When a lobby robot bumps something with its nose, the front shell should pass the knock into the steel chassis instead of flexing. This part links the two at one of two such places. The chassis plate is 6 mm thick, with a 6.6 mm hole for an M6 x 16 screw from below. Exactly 133 mm above the plate's top face, on the same vertical axis, is the underside of the shell's seat. A steel sleeve 10 mm across ends flush with it, and an M6 screw comes down through the sleeve and reaches 12 mm below the seat. The drive can push with 240 N, shared by the two places. That makes 2,000 pieces a year.

Each post takes 120 N at its top. If the shell gives no help, that is 120 N x 133 mm = 16 N m at the foot.

A round bar does this with little work: 16 mm aluminium 6061-T6, used at its drawn diameter, cut to 133 mm and tapped M6 in both ends. At the foot, less the 6 mm thread, the section modulus is about 394 mm³, so the stress is about 41 MPa. The end face is 15 mm across inside its 0.5 mm chamfer, so it carries the whole 10 mm sleeve and some of the plastic round it.

The threads are 14 mm deep, with the drill 4 mm deeper for the tap's lead. The lower screw engages 10 mm and the upper one 12, so neither bottoms. Both ends are alike, and the post can't be fitted upside down.

CAD program (build123d, mm):

```python
"""Nose post."""

from build123d import *

Z = Vector(0, 0, 1)
ON_FLOOR = (Align.CENTER, Align.CENTER, Align.MIN)
NOSE_SEAT = 204
PLATE_T = 6
PLATE_Z = 65
FLOOR_Z = PLATE_Z + PLATE_T
POST_D = 16
TAP_DRILL, TAPPED = {3: 2.5, 4: 3.3, 6: 5, 8: 6.8}, {4: 10, 6: 14}  # core sizes, and depths of blind threads
NOSE_POST_L = NOSE_SEAT - FLOOR_Z
d = POST_D
length = NOSE_POST_L
thread = 6

with BuildPart() as post:
    Cylinder(d / 2, length, align=ON_FLOOR)
    chamfer(post.edges(), 0.5)
    for z, way in ((0, Z), (length, -Z)):
        add(Solid.make_cylinder(thread / 2, TAPPED[thread], Plane((0, 0, z), z_dir=way)), mode=Mode.SUBTRACT)
        add(Solid.make_cylinder(TAP_DRILL[thread] / 2, TAPPED[thread] + 4, Plane((0, 0, z), z_dir=way)), mode=Mode.SUBTRACT)

result = post.part
```
